A touch screen for a pharmacy bench sits in a bent steel case that is open underneath, and this part closes it and stands on the bench. Measured from the screen face and its top edge, the case is 269 mm wide inside with 1.5 mm walls; its rear wall is 81 mm deep and its front wall 30 mm, they are parallel, 220 mm apart along the face, and both lean 10° towards the user as they go down. M3 screws come in through the rear wall 67 mm deep and the front wall 18 mm deep, 70 mm to each side of the middle. Two legs with M4 stud ends stand 126 mm to each side and 30 mm down the face, two glued pads 199 mm down; a finger's press with the weight puts 35 N on a leg, the electronics reach 34 mm deep, and 40 are made a year.

The part must close the case and give threads to six fasteners. A tray with two upturned lips does both: its lips lie inside the case's front and rear walls, where the screws arrive.

I laser-cut it from 1.5 mm 5052 and bend it twice. The alloy bends well and is soft enough for ordinary clinch nuts, which give M3 and M4 threads that thin sheet can't. It is anodised against alcohol.

The floor slopes 13.6° to the face, so the lips aren't square to it: the inner angle is about 86° at the rear and 94° at the front. They stand some 20 mm high, enough for the nuts. At 268.4 mm width it has 0.3 mm of play at each side. It has as much at each lip: the front and rear walls leave 220 mm × cos 10° − 3 mm = 213.7 mm, and square to the lips it measures 213.1 mm over their outsides. If the lips filled that space, a bend that comes out 0.3 mm long would jam the tray; with the play it goes in, and the screws then draw the lips to the walls.

The legs stand 14 mm from the rear lip and 8 mm from the side edge. 35 N × 14 mm on a strip 22 mm wide gives 59 MPa.

The part in CadQuery (millimetres):

```python
"""Panel floor."""

import math
import cadquery as cq

SHEET, BEND_R = 1.5, 1.5
PANEL_W = 272
PANEL_L = 220
PANEL_DEEP, PANEL_LEAN = (81, 30), 10
PANEL_SCREW_X = (-70, 70)
PANEL_LEG_X = 126
TRAY_PLAY = 0.3  # to each wall of the case; the screws draw the lips to theirs


def sin(angle):
    return math.sin(math.radians(angle))


def cos(angle):
    return math.cos(math.radians(angle))


def tan(angle):
    return math.tan(math.radians(angle))


def holes(side, at, xs, d, depth):
    """Holes from the given side, in a row across the panel at that (y, z)."""
    plane = cq.Plane(origin=(0, *at), xDir=(1, 0, 0), normal=side)
    return cq.Workplane(plane).pushPoints([(x, 0) for x in xs]).circle(d / 2).extrude(-depth)


PANEL_BACK, PANEL_FRONT = (0, cos(PANEL_LEAN), -sin(PANEL_LEAN)), (0, -cos(PANEL_LEAN), sin(PANEL_LEAN))
PANEL_SLOPE = math.degrees(math.atan2(PANEL_DEEP[0] - PANEL_DEEP[1], PANEL_L - (PANEL_DEEP[0] - PANEL_DEEP[1]) * tan(PANEL_LEAN)))
PANEL_UNDER = (0, -sin(PANEL_SLOPE), -cos(PANEL_SLOPE))
PANEL_SCREW_DEEP = (PANEL_DEEP[0] - 14, PANEL_DEEP[1] - 12)
PANEL_LEG_AT = 30


def on_back(deep, inside=0):
    """(y, z) on the panel's leaning back wall, that far below the face and that far inside."""
    return (-deep * tan(PANEL_LEAN) - inside * cos(PANEL_LEAN), -deep + inside * sin(PANEL_LEAN))


def on_front(deep, inside=0):
    """The same on the front wall, which is parallel to it."""
    y, z = on_back(deep, -inside)
    return (y - PANEL_L, z)


def on_floor(down, inside=0):
    """(y, z) on the panel's underside, that far down the face and that far inside."""
    return (-down + inside * sin(PANEL_SLOPE), -PANEL_DEEP[1] + (on_front(PANEL_DEEP[1])[0] + down) * tan(PANEL_SLOPE) + inside * cos(PANEL_SLOPE))


def corner(wall, inside, up):
    """(y, z) where a wall's face, that far inside, meets the floor's, that far up."""
    (wall_y, wall_z), (floor_y, floor_z) = wall(0, inside), on_floor(0, up)
    lean, slope = tan(PANEL_LEAN), tan(PANEL_SLOPE)
    z = (floor_z - (wall_y - wall_z * lean - floor_y) * slope) / (1 + lean * slope)
    return (wall_y + (z - wall_z) * lean, z)


def skin(inside, up):
    """One face of the bent sheet, from the front lip to the back lip."""
    return [
        on_front(PANEL_SCREW_DEEP[1] - 7, inside),
        corner(on_front, inside, up),
        corner(on_back, inside, up),
        on_back(PANEL_SCREW_DEEP[0] - 7, inside),
    ]


outer = skin(SHEET + TRAY_PLAY, 0)
inner = skin(2 * SHEET + TRAY_PLAY, SHEET)

tray = (
    cq.Workplane("YZ")
    .polyline(outer + inner[::-1])
    .close()
    .extrude(PANEL_W / 2 - SHEET - TRAY_PLAY, both=True)
)
for face, radius in ((outer, BEND_R + SHEET), (inner, BEND_R)):
    for bend in face[1:3]:
        tray = tray.edges(cq.selectors.NearestToPointSelector((0, *bend))).fillet(radius)

for side, wall, deep in zip((PANEL_BACK, PANEL_FRONT), (on_back, on_front), PANEL_SCREW_DEEP):
    tray = tray.cut(holes(side, wall(deep, SHEET + TRAY_PLAY), PANEL_SCREW_X, 4.2, SHEET))
tray = tray.cut(holes(PANEL_UNDER, on_floor(PANEL_LEG_AT), (-PANEL_LEG_X, PANEL_LEG_X), 5.4, SHEET))

result = tray
```
